Design the output gear for a robot vacuum's sweeping brush. Its axis is vertical; heights count from the inside of the gear case's floor.

An acetal pinion drives it: 12 teeth, module 0.6, 20 degrees, profile shift +0.3, 18 mm away, from 1.8 to 6.8 mm high. On the pinion's shaft a larger wheel turns from 6.8 to 10 mm, and its teeth come within 5.6 mm of our axis. The reduction is 4 to 1. Two acetal bushes of 7 mm bore guide the shaft, from −0.9 to 1.6 mm and from 13.7 to 16.2 mm. The case's roof closes over the upper one at 16.9 mm.

Below the case, the brush's hub has a socket from −2.9 to −6.2 mm: 6.95 mm round with two flats 5.55 mm apart. A 2.2 mm screw comes up through it. Torque is 0.04 N m, 0.15 N m when the brush jams, at 140 rpm, in dust. We build 60,000 robots a year with one each.

Wheel, shaft and post are one moulding, so no joint has to carry the torque. Nylon runs well on the acetal pinion and bushes.

Four to one means 48 teeth. Their shift of −0.3 balances the pinion's, which keeps the 18 mm centres. They are 4.5 mm wide and end at 6.3 mm, 0.5 mm under the neighbouring wheel. A jam puts 0.15 N m / 14.4 mm = 10 N on a tooth, about 13 MPa with a form factor of 0.3.

That neighbour also limits the shoulder above the teeth: at 9.3 mm across it passes with 1 mm to spare. The shoulder ends at 13.5 mm, so the gear has 0.2 mm of play under the upper bush and the same over the lower one.

The journals are 6.85 mm. A 4 mm hollow from above leaves walls of 1.4 mm in the upper journal and 2.6 to 2.8 mm in the shoulder. It ends at 1.8 mm, so the lower journal has only the screw's hole in it: its walls are 2.6 mm, and above that hole it is solid for 1.2 mm. It cools more slowly than the upper journal and shrinks more, so the mould must be sized for each journal separately. Below, a 6.8 mm post with flats 5.4 mm apart drives the hub, and the screw in its end only holds the hub on.

CAD program (build123d, mm):

```python
"""Brush gear."""

import math
from functools import cache
from build123d import *

WALL = 2.5
THIN = 2
DRAFT, RIB_DRAFT = 1, 0.6
LEAD_IN = 0.3
PILOT = 2.3
SMALL_PILOT = 1.75
COARSE = 0.6
WHEEL = 48
SHIFT = 0.3
BACKLASH = 0.1
PRESSURE_ANGLE = 20
OUTPUT_Z = (1.8, 6.3)
FIRST_Z = (10.5, 13.5)
GEAR_ROOM = 16
END_PLAY = 0.2
OUTPUT_D, OUTPUT_SHOULDER, POST_D, POST_FLATS = 7, 9.5, 6.8, 5.4
BUSH_PLAY = 0.15
BRUSH_BOX_Z = 15
BRUSH_SOCKET_Z = 8.8


def sin(angle):
    return math.sin(math.radians(angle))


def cos(angle):
    return math.cos(math.radians(angle))


def tan(angle):
    return math.tan(math.radians(angle))


def polar(r, angle, centre=(0, 0)):
    return centre[0] + r * cos(angle), centre[1] + r * sin(angle)


def disc(d, bore=0):
    with BuildSketch() as outline:
        Circle(d / 2)
        if bore:
            Circle(bore / 2, mode=Mode.SUBTRACT)
    return outline.sketch


def figure(*corners):
    """A polygon; a third number rounds that corner."""
    with BuildSketch() as outline:
        with BuildLine():
            Polyline(*[c[:2] for c in corners], close=True)
        make_face()
        for x, y, *radius in corners:
            if radius:
                fillet(outline.vertices().sort_by_distance((x, y))[0], radius[0])
    return outline.sketch


def flatted(d, flats):
    with BuildSketch() as outline:
        Circle(d / 2)
        Rectangle(d + 1, flats, mode=Mode.INTERSECT)
    return outline.sketch


def drafted(outline, z0, z1, angle=DRAFT):
    """A solid that has the outline at z0 and narrows toward z1; with a negative angle it widens."""
    with BuildPart() as solid:
        extrude(Pos(Z=z0) * outline, z1 - z0, dir=(0, 0, 1))
        if angle:
            sides = [f for f in solid.faces() if abs(f.normal_at().Z) < 0.5]
            draft(sides, Plane.XY.offset(z0), angle if z1 > z0 else -angle)
    return solid.part


def stand(outline, z0, z1, angle=DRAFT):
    add(drafted(outline, z0, z1, angle))


def sink(outline, z0, z1, angle=DRAFT):
    add(drafted(outline, z0, z1, angle), mode=Mode.SUBTRACT)


def turned(*profile):
    """A solid of revolution about z from (r, z) corners."""
    with BuildPart() as solid:
        revolve(Plane.XZ * figure(*profile), Axis.Z)
    return solid.part


def bore(d, mouth, end, angle=0, mode=Mode.SUBTRACT):
    """A cored hole with a lead-in at its mouth; with an angle it narrows toward its end."""
    inward, tip = math.copysign(LEAD_IN, end - mouth), d / 2 - abs(end - mouth) * tan(angle)
    add(turned((0, mouth), (d / 2 + LEAD_IN, mouth), (d / 2, mouth + inward), (tip, end), (0, end)), mode=mode)


def pilot(mouth, end, small=False, mode=Mode.SUBTRACT):
    """The hole for a thread-forming screw."""
    bore(SMALL_PILOT if small else PILOT, mouth, end, RIB_DRAFT, mode)


@cache
def gear_outline(module, teeth, shift):
    """Involute teeth, one of them on +x."""
    pitch = module * teeth / 2
    base, tip, root = pitch * cos(PRESSURE_ANGLE), pitch + module * (1 + shift), pitch - module * (1.25 - shift)
    thick = module * (math.pi / 2 + 2 * shift * tan(PRESSURE_ANGLE)) - BACKLASH / 2

    def involute(r):
        angle = math.acos(min(1, base / r))
        return math.tan(angle) - angle

    def flank(r, middle, side):
        return polar(r, middle + side * math.degrees(thick / 2 / pitch + involute(pitch) - involute(r)))

    start, step = max(base, root), 360 / teeth
    edges = []
    for middle in (k * step for k in range(teeth)):
        for side in (-1, 1):
            edges.append(Edge.make_three_point_arc(*[flank(r, middle, side) for r in (start, (start + tip) / 2, tip)]))
            if start > root:
                edges.append(Edge.make_line(flank(root, middle, side), flank(start, middle, side)))
        edges.append(Edge.make_three_point_arc(flank(tip, middle, -1), polar(tip, middle), flank(tip, middle, 1)))
        edges.append(Edge.make_three_point_arc(flank(root, middle, 1), polar(root, middle + step / 2), flank(root, middle + step, -1)))
    with BuildSketch() as outline:
        make_face(edges)
    return outline.sketch


def output_wheel():
    """The last wheel of a train, with the shoulder that ends just under the upper bush."""
    stand(gear_outline(COARSE, WHEEL, -SHIFT), *OUTPUT_Z, 0)
    sink(disc(22.5, OUTPUT_SHOULDER), OUTPUT_Z[1], OUTPUT_Z[0] + THIN, 3)
    stand(disc(OUTPUT_SHOULDER - 0.2), OUTPUT_Z[1], FIRST_Z[1])


post = BRUSH_SOCKET_Z - BRUSH_BOX_Z
with BuildPart() as gear:
    output_wheel()
    stand(disc(OUTPUT_D - BUSH_PLAY), -WALL - END_PLAY, GEAR_ROOM + 0.5, 0)
    stand(flatted(POST_D, POST_FLATS), -WALL - END_PLAY, post, RIB_DRAFT)
    sink(disc(4), GEAR_ROOM + 0.5, OUTPUT_Z[0])
    pilot(post, post + 6.8, small=True)

result = gear.part
```
